This body carries the oiling station of a compressed-air unit; the datum is its port axis at mid-length. Metal port inserts lie with their faces at ±26 mm, each with a 26 × 31 × 3.5 mm plate and a body 12.5 mm deep, Ø18.6 stepped to Ø17.6, held by two Ø2 cross pins. A bowl seals in a Ø34 bore up to −11 mm and hangs on four lugs, radius 19.3, which turn home by 45° and must not turn back under pressure. From below comes a Ø16 throat piece, reaching +6; at +30 stand an M13 × 1 sight dome on the axis and an M10 × 1 refill valve 14 mm to the left, whose jet must draw air from the bowl. Wedge forks, slope 1 in 5, clamp the left side face at front and rear. Their M3 screws cross that face at heights of ±17.5 mm. Two 2.2 mm screws, 11.2 mm before and behind the axis, hold the throat piece. A latch 12 mm wide on the bowl's front reaches up to −29.2 mm. Face covers hook into the body's sides from front and rear at heights of ±25.4 mm, and a lid from above at +24.6 mm. At 16 bar the bowl pulls with 1.45 kN and the joint that the forks clamp with 0.76 kN. Oil, up to 45 °C; 20,000 a year.

So many bores and sockets in one body call for injection moulding, and the loads for glass-filled polyamide, PA6-GF30. Two side plates carry the inserts and the wedge rails. Stays 2.5 mm thick join them at ±5 mm, so that the clamps' pull runs straight across to the far plate.

The cup round the bowl is 2.5 mm thick: 1.6 × 17/2.5 = 11 MPa at 16 bar. Its shelves lie 0.9 mm below the lugs' turning height, behind two ridges about 0.65 mm high. Pressure drops the bowl behind them, and it can't turn back.

Every passage is straight, so that plain pins form it. The way from the bowl to the refill jet needs a cross hole from the front, which a plug closes later. Walls have about 0.7° of draft. The M10 thread needs an unscrewing sleeve, because a fixed pin inside it forms the jet's feed hole.

The part in CadQuery (millimetres):

```python
"""Lubricator housing."""

import math
import cadquery as cq

PITCH = 52
FACE_X, HALF_H = PITCH / 2, 31.5
DRAFT = 0.7
LEAN = math.tan(math.radians(DRAFT))
SIDE_X, SIDE_Y = 20.5, 24  # side plates: their inner face, and half depth
POCKET_Z, POCKET_L, POCKET_H, POCKET_DEEP = 26, 43, 7, 2.7
HOOK_Z, HOOK_Y, HOOK_W = 25.4, 17, 3.4  # where the face covers catch
RIB_X, RIB_Z = 19.8, 24.6  # where the lid catches
TIE_Z, TIE_GROOVE, TIE_DEEP = 17.5, 6.6, 4.2  # joiner screws
RAIL_ROOT, RAIL_TIP, RAIL_H, RAIL_T, WEDGE = 19.8, 22, 22, 1.9, 0.2
STAY_Z = 5
STAY_T = 2.5
FORK_L = 24
RAIL_ROUND = 0.4
PORT_DEEP = 12.5
INSERT_W, INSERT_H = 31, 26
INSERT_T = 3.5
INSERT_NECK = 18.6
INSERT_BORE = 17.8
INSERT_BOSS = 23.6
PIN_DEEP = 6.6
PIN_Z = 9
PIN_D = 2
LEAD_IN = 0.7
BORE = 10  # main passage
ROOF_Z = -11  # over the bowl
ARROW_Z, ARROW_W, ARROW_H, ARROW_Y = -20.2, 10, 6, 28.8
LID_HOOK_Y = 10.2
BAR_W = 6.4
SOCKET_D = 34
SEAL_Z = -15
LUG_R, LUG_WIDE, LUG_NARROW, LUG_Z, LUG_T, TWIST = 19.3, 12.8, 10, -23.8, 3.6, 45  # bayonet, keyed by its wide pair of lugs
BOWL_DROP, FLOOR_Z, PIER_Y, SLOT_TOP = 0.9, -27.3, 22.7, LUG_Z + LUG_T + 0.4
LATCH_W = 12
LATCH_TOP = -29.2
TOWER_Z = 30
DOME_THREAD = 13
DRIP_Z = 11
DOME_END = TOWER_Z - 7.5
DOME_GLAND, GUIDE_GLAND, VENTURI_GLAND = 6.75, 5.3, 8.78  # radii
VENTURI_D = 16
VENTURI_TOP = 6
OIL_Y = 5.4
EAR_Y = 11.2
REFILL_X = -14
GUIDE_THREAD = 10
GUIDE_Z = 24.5
NOZZLE_Z = 11.2
NOZZLE_D = 7
SUCTION_Z = 14
SUCTION_X = -11.5
SUCTION_Y = -8.6
CROSS_L = 17.5
CROSS_D = 2.5


def rounded(outline):
    """A sketch from corners (u, v), or (u, v, corner radius)."""
    corners = [tuple(p[:2]) for p in outline]
    section = cq.Sketch().polygon([*corners, corners[0]])
    for p in outline:
        if len(p) == 3:
            corner = cq.selectors.NearestToPointSelector((p[0], p[1], 0))
            section = section.vertices(corner).fillet(p[2]).reset()
    return section


def revolved(*outline):
    """A body of revolution about z from corners (r, z)."""
    return cq.Workplane("XZ").polyline(list(outline)).close().revolve(360, (0, 0, 0), (0, 1, 0))


def pin(d, z0, z1, x=0, y=0, draft=0):
    """An upright round pin from z0 to z1, thinner toward z1 by its draft."""
    r = d / 2
    tip = r - abs(z1 - z0) * math.tan(math.radians(draft))
    return revolved((0, z0), (r, z0), (tip, z1), (0, z1)).translate((x, y, 0))


def block(xs, ys, zs):
    sizes = [max(s) - min(s) for s in (xs, ys, zs)]
    return cq.Workplane("XY").box(*sizes, centered=False).translate((min(xs), min(ys), min(zs)))


def prism(plane, outline, start, end, draft=0):
    """A polygon on the plane, extruded from start to end along the plane's normal."""
    return cq.Workplane(plane).workplane(offset=start).placeSketch(rounded(outline)).extrude(end - start, taper=draft)


def paired(part):
    """The part and its copy half a turn round z."""
    return part.union(part.rotate((0, 0, 0), (0, 0, 1), 180))


def oblong(us, vs):
    return [(us[0], vs[0]), (us[1], vs[0]), (us[1], vs[1]), (us[0], vs[1])]


def mirrored(half):
    return half + [(-u, *rest) for u, *rest in half[::-1]]


def gland(r, mouth, way, cord):
    """Corners of an O-ring's bore from its mouth inward: the lead-in, then the ring's room."""
    return [(r + 0.35 * cord, mouth), (r, mouth + way * LEAD_IN), (r, mouth + way * gland_depth(cord))]


def gland_depth(cord):
    return LEAD_IN + 1.35 * cord


def pin_holes():
    """Where the spring pins cross an insert's neck."""
    return (
        cq.Workplane("XZ")
        .pushPoints([(PIN_Z, -PIN_DEEP), (-PIN_Z, -PIN_DEEP)])
        .circle(PIN_D / 2)
        .extrude(SIDE_Y, both=True)
    )


def insert_plate(play=0):
    mouth, floor = [
        cq.Sketch().rect(INSERT_H + 2 * (play - inset), INSERT_W + 2 * (play - inset)).vertices().fillet(0.8 - inset).reset()
        for inset in (0, INSERT_T * math.tan(math.radians(2)))
    ]
    return cq.Workplane("XY").placeSketch(mouth, floor.moved(cq.Location(cq.Vector(0, 0, -INSERT_T)))).loft(ruled=True)


def insert_room():
    """Pocket for the plate, which takes the fitting's torque, and the bore with a lead-in for the O-ring"""
    neck, bore, floor = INSERT_NECK / 2 + 0.05, INSERT_BORE / 2, -PORT_DEEP - 0.1
    return insert_plate(0.1).union(
        revolved((0, 0), (neck + 0.14, 0), (neck, -8.8), (bore, -10), (bore, floor), (0, floor))
    )


def rail_recess():
    """The room round a wedge rail that the joiner's fork enters."""
    return block((FACE_X - BAR_W / 2 - 0.2, FACE_X), (RAIL_ROOT, SIDE_Y), (-FORK_L / 2 - 0.5, FORK_L / 2 + 0.5))


def hook_windows():
    return (
        cq.Workplane("YZ", origin=(SIDE_X, 0, 0))
        .rarray(2 * HOOK_Y - 4, 2 * HOOK_Z, 2, 2)
        .rect(4, HOOK_W + 0.4)
        .extrude(2 * (FACE_X - 4 - SIDE_X))
    )


def side_plate():
    """The coupling face at +x."""
    inner = SIDE_X + SIDE_Y * LEAN
    tip = RAIL_T - WEDGE * (RAIL_TIP - RAIL_ROOT)
    plate = prism("XY", [(SIDE_X, 0), (inner, -SIDE_Y), (FACE_X, -SIDE_Y), (FACE_X, SIDE_Y), (inner, SIDE_Y)], -HALF_H, HALF_H)
    pockets = (
        cq.Workplane("YZ", origin=(FACE_X, 0, 0))
        .pushPoints([(0, POCKET_Z), (0, -POCKET_Z)])
        .rect(POCKET_L, POCKET_H)
        .extrude(-POCKET_DEEP, taper=3)
    )
    grooves = (
        cq.Workplane("XZ")
        .pushPoints([(FACE_X, TIE_Z), (FACE_X, -TIE_Z)])
        .slot2D(2 * TIE_DEEP, TIE_GROOVE)
        .extrude(SIDE_Y, both=True)
    )
    plate = plate.cut(pockets).cut(grooves).cut(hook_windows())
    rail = prism("XY", [(FACE_X, RAIL_ROOT - 0.5), (FACE_X, RAIL_TIP), (FACE_X - tip, RAIL_TIP, RAIL_ROUND), (FACE_X - RAIL_T, RAIL_ROOT, RAIL_ROUND),
                        (FACE_X - 3, RAIL_ROOT), (FACE_X - 3, RAIL_ROOT - 0.5)], -RAIL_H / 2, RAIL_H / 2)
    for turn in (0, 180):
        plate = plate.cut(rail_recess().rotate((0, 0, 0), (1, 0, 0), turn))
        plate = plate.union(rail.rotate((0, 0, 0), (1, 0, 0), turn))
    for side in (1, -1):
        plate = plate.union(prism("XZ", oblong((RIB_X - 0.1, inner + 1), (RIB_Z - 0.1, RIB_Z + 1.7)), 0, side * (LID_HOOK_Y + 2), DRAFT))
    boss = (  # boss round the insert
        cq.Workplane("YZ", origin=(FACE_X - PORT_DEEP - 1.5, 0, 0))
        .circle(INSERT_BOSS / 2)
        .extrude(SIDE_X - FACE_X + PORT_DEEP + 2.5)
    )
    return plate.union(boss)


def port_bores(inlet_to, outlet_to):
    """The main passage from each insert to these x."""
    mouth = FACE_X - PORT_DEEP
    return [
        pin(BORE, start, end, draft=DRAFT).rotate((0, 0, 0), (0, 1, 0), 90)
        for start, end in ((-mouth, inlet_to), (mouth, outlet_to))
    ]


def housing(body, rooms):
    """Two side plates on a body, less its rooms and those of the inserts."""
    part = body.union(paired(side_plate()))
    for z in (STAY_Z, -STAY_Z):  # stays lead the joiners' pull straight from rail to rail
        stay = prism("XZ", oblong((-SIDE_X - 1, SIDE_X + 1), (z - STAY_T / 2, z + STAY_T / 2)), 0, RAIL_TIP, 0.5)
        part = part.union(paired(stay))
    for room in rooms:
        part = part.cut(room)
    for room in (insert_room(), pin_holes()):
        part = part.cut(paired(room.rotate((0, 0, 0), (0, 1, 0), 90).translate((FACE_X, 0, 0))))
    return part


def deck(top):
    """The bayonet's floor up to this height, drafted toward front and rear."""
    crest, wall = top + 7 * LEAN, SIDE_X + 0.5
    return prism("YZ", [(-SIDE_Y, -HALF_H), (SIDE_Y, -HALF_H), (SIDE_Y, crest - SIDE_Y * LEAN), (0, crest), (-SIDE_Y, crest - SIDE_Y * LEAN)], -wall, wall)


def shelves():
    """Their outline, clear of the face covers' hooks."""
    half = mirrored([(SIDE_X + 0.5, 11.9), (18.4, 12.2), (11.7, 19), (11.5, PIER_Y)])
    return prism("XY", half + [(-x, -y) for x, y in half], -HALF_H, 0)


def beside_lug(width, side, top):
    """Fills the corner between the side plate at +x and the flank of a lug that is twisted home."""
    flank, wall = width / 2 / math.sin(math.radians(TWIST)), SIDE_X + 0.5
    return prism("XY", [(flank, 0), (wall, 0), (wall, side * (wall - flank))], -HALF_H, top).intersect(shelves())


def bowl_socket():
    """Cup, bayonet and flow arrows. The bowl is pushed home and twisted;
    pressure then lowers its lugs onto the shelves, behind two ridges that keep it from turning back"""
    wall, pier = SIDE_X + 0.5, LUG_WIDE / 2 + 0.2
    waisted = [(pier, FLOOR_Z + 1), (pier, LUG_Z - BOWL_DROP - 0.2), (pier - 0.9, LUG_Z - 0.3, 1.5), (pier - 0.9, SLOT_TOP - 0.9, 1.5), (pier, SLOT_TOP)]
    socket = (
        deck(LUG_Z - BOWL_DROP)
        .intersect(shelves())
        .union(deck(FLOOR_Z))
        .union(revolved((0, SLOT_TOP + 0.3), (SIDE_X - 1, SLOT_TOP + 0.8), (SIDE_X - 1, ROOF_Z + 2), (0, ROOF_Z + 3.5)))
    )
    for part in (
        beside_lug(LUG_NARROW + 0.4, 1, LUG_Z - 0.25),  # ridge
        beside_lug(LUG_WIDE + 0.1, -1, SLOT_TOP + 1),  # stop
        block((LUG_R + 0.4, wall), (-pier, pier), (-HALF_H, SLOT_TOP)),  # piers on all four sides tie the shelves to the cup
        block((SOCKET_D / 2 - 2, wall), (-pier, pier), (SLOT_TOP, ROOF_Z + 1.5)),
        prism("XZ", mirrored(waisted), LUG_R + 0.4, PIER_Y),
        prism("YZ", [(15, SLOT_TOP), (PIER_Y, SLOT_TOP), (PIER_Y, ARROW_Z + 4), (18, ROOF_Z + 0.5), (15, ROOF_Z + 0.5)], -pier - 1, pier + 1)
        .intersect(prism("XY", [(-pier - 0.1, 15), (pier + 0.1, 15), (pier, PIER_Y), (-pier, PIER_Y)], -HALF_H, 0)),
        prism("XZ", oblong((-ARROW_W / 2 - 0.1, ARROW_W / 2 + 0.1), (ARROW_Z - ARROW_H / 2 - 0.1, ARROW_Z + ARROW_H / 2 + 0.1)), PIER_Y - 1, ARROW_Y, DRAFT),
    ):
        socket = socket.union(paired(part))
    arrow = [(x, ARROW_Z + z) for x, z in ((-3, -1), (0.3, -1), (0.3, -2.2), (3.2, 0), (0.3, 2.2), (0.3, 1), (-3, 1))]
    for side in (1, -1):
        socket = socket.cut(prism("XZ", arrow, side * ARROW_Y, side * (ARROW_Y - 0.4)))
    return socket


def socket_room():
    """Sealing bore with its lead-in, and the notches for the lugs and the latch."""
    r, w, top = SOCKET_D / 2, LATCH_W / 2 + 0.6, LATCH_TOP + 0.5
    room = revolved((0, -HALF_H), (r + 0.5, -HALF_H), (r + 0.4, SLOT_TOP + 1.3), (r + 0.03, SEAL_Z - 2.5), (r - 0.09, ROOF_Z), (0, ROOF_Z))
    flare = (SLOT_TOP + HALF_H) * LEAN  # the notches widen toward their mouth
    for x, y in ((LUG_R + 0.4, LUG_NARROW / 2 + 0.3), (LUG_WIDE / 2 + 0.3, LUG_R + 0.4)):
        room = room.union(prism("XY", oblong((-x - flare, x + flare), (-y - flare, y + flare)), -HALF_H, SLOT_TOP, DRAFT))
    room = room.union(prism("XZ", [(-w - 0.1, -HALF_H), (w + 0.1, -HALF_H), (w, top, 1.3), (-w, top, 1.3)], -SIDE_Y, SIDE_Y))
    for x in (SIDE_X - 0.1, 0.1 - SIDE_X):  # cores out the shelves' roots
        for y in (8.5, -8.5):
            room = room.union(pin(2.4, -HALF_H, FLOOR_Z + 0.3, x, y, 2))
    # cores out the arrow pads
    return room.union(paired(prism("XY", oblong((-3, 3), (PIER_Y, ARROW_Y - 2)), -HALF_H, ARROW_Z + 1.2, DRAFT)))


def web():
    return block((-SIDE_X - 0.5, SIDE_X + 0.5), (-1.25, 1.25), (0, RIB_Z - 3))


def venturi_core():
    """Venturi seat, oil way and suction way over the oil bowl"""
    r = VENTURI_D / 2
    core = (
        socket_room()
        .union(revolved((0, ROOF_Z), *gland(VENTURI_GLAND, ROOF_Z, 1, 1), (r + 0.25, ROOF_Z + gland_depth(1)), (r + 0.05, VENTURI_TOP + 1), (0, VENTURI_TOP + 1)))
        .union(pin(1.6, VENTURI_TOP, DRIP_Z, y=OIL_Y))
        .union(pin(4.2, ROOF_Z, VENTURI_TOP, SUCTION_X + 1.3, SUCTION_Y + 0.5, DRAFT))
        .union(pin(2.8, VENTURI_TOP - 1, SUCTION_Z + 1.5, SUCTION_X + 0.9, SUCTION_Y + 0.5, DRAFT))
    )
    for y in (EAR_Y, -EAR_Y):
        core = core.union(pin(1.85, ROOF_Z, ROOF_Z + 8.5, y=y, draft=0.5))
    return core


def dome_core():
    """Socket of the sight dome"""
    r = DOME_THREAD / 2
    return revolved((0, TOWER_Z), *gland(DOME_GLAND, TOWER_Z, -1, 1), (r, TOWER_Z - gland_depth(1)), (r, DOME_END - 1), (5.9, DOME_END - 1), (5.75, DRIP_Z), (3, DRIP_Z), (3, DRIP_Z + 1),
                    (2.32, DRIP_Z + 1), (2.32, DRIP_Z + 2.6), (1.4, DRIP_Z + 2.6), (1.3, VENTURI_TOP + 1), (0, VENTURI_TOP + 1))


def refill_core():
    """Socket of the refill valve, and the hole that feeds its nozzle"""
    r = GUIDE_THREAD / 2
    socket = revolved((0, TOWER_Z), *gland(GUIDE_GLAND, TOWER_Z, -1, 1), (r, TOWER_Z - gland_depth(1)), (r, GUIDE_Z - 0.5), (4.4, GUIDE_Z - 0.5), (4.3, NOZZLE_Z + 7.5),
                      (NOZZLE_D / 2, NOZZLE_Z + 6.5), (NOZZLE_D / 2, NOZZLE_Z), (2.9, NOZZLE_Z), (2.9, NOZZLE_Z - 0.7), (0, NOZZLE_Z - 0.7))
    return socket.union(pin(1.5, NOZZLE_Z, 4, x=2.1, draft=0.5)).translate((REFILL_X, 0, 0))


def cross_way(part):
    """Lays an upright pin along the cross way, its z = 0 at the way's mouth."""
    return part.rotate((0, 0, 0), (1, 0, 0), 90).translate((SUCTION_X - 0.3, -CROSS_L, SUCTION_Z))


LUBRICATOR_BORES = (-5, 5)

body = (
    bowl_socket()
    .union(revolved((0, ROOF_Z), (10.8, ROOF_Z), (10.8, 6.5), (8.3, DRIP_Z - 0.5), (9.3, TOWER_Z), (0, TOWER_Z)))
    .union(cq.Workplane("YZ").circle(BORE / 2 + 2.2).extrude(FACE_X - PORT_DEEP, both=True))  # wall of the main passage
    .union(revolved((0, 0), (5.6, 0), (5.6, NOZZLE_Z + 5), (7.7, GUIDE_Z), (7.7, TOWER_Z), (0, TOWER_Z)).translate((REFILL_X, 0, 0)))
    .union(web())
    .union(block((-SIDE_X - 0.5, -5), (-3, 3), (RIB_Z - 4, TOWER_Z)))
)
# wall of the suction way, with a wider foot
for outline in (
    oblong((-2.9, 3.9), (ROOF_Z, SUCTION_Z + 3.3)),
    [(0, ROOF_Z), (5.2, ROOF_Z), (5.2, 6.5), (0, 12.5)],
):
    body = body.union(prism("XZ", [(SUCTION_X + x, z) for x, z in outline], 0, 13.5, DRAFT))
for side in (1, -1):
    body = body.union(prism("XZ", oblong((-2.6, 2.6), (ROOF_Z, ROOF_Z + 10.5)), 0, side * (EAR_Y + 2.6), DRAFT))
body = body.union(cross_way(pin(6.3, -CROSS_L, 0, draft=DRAFT)))
cross = cross_way(pin(CROSS_D, 0, 1 - CROSS_L, draft=0.5))  # joins the suction way to the nozzle; a welded plug shuts it

result = housing(body, [venturi_core(), dome_core(), refill_core(), cross, *port_bores(*LUBRICATOR_BORES)])
```
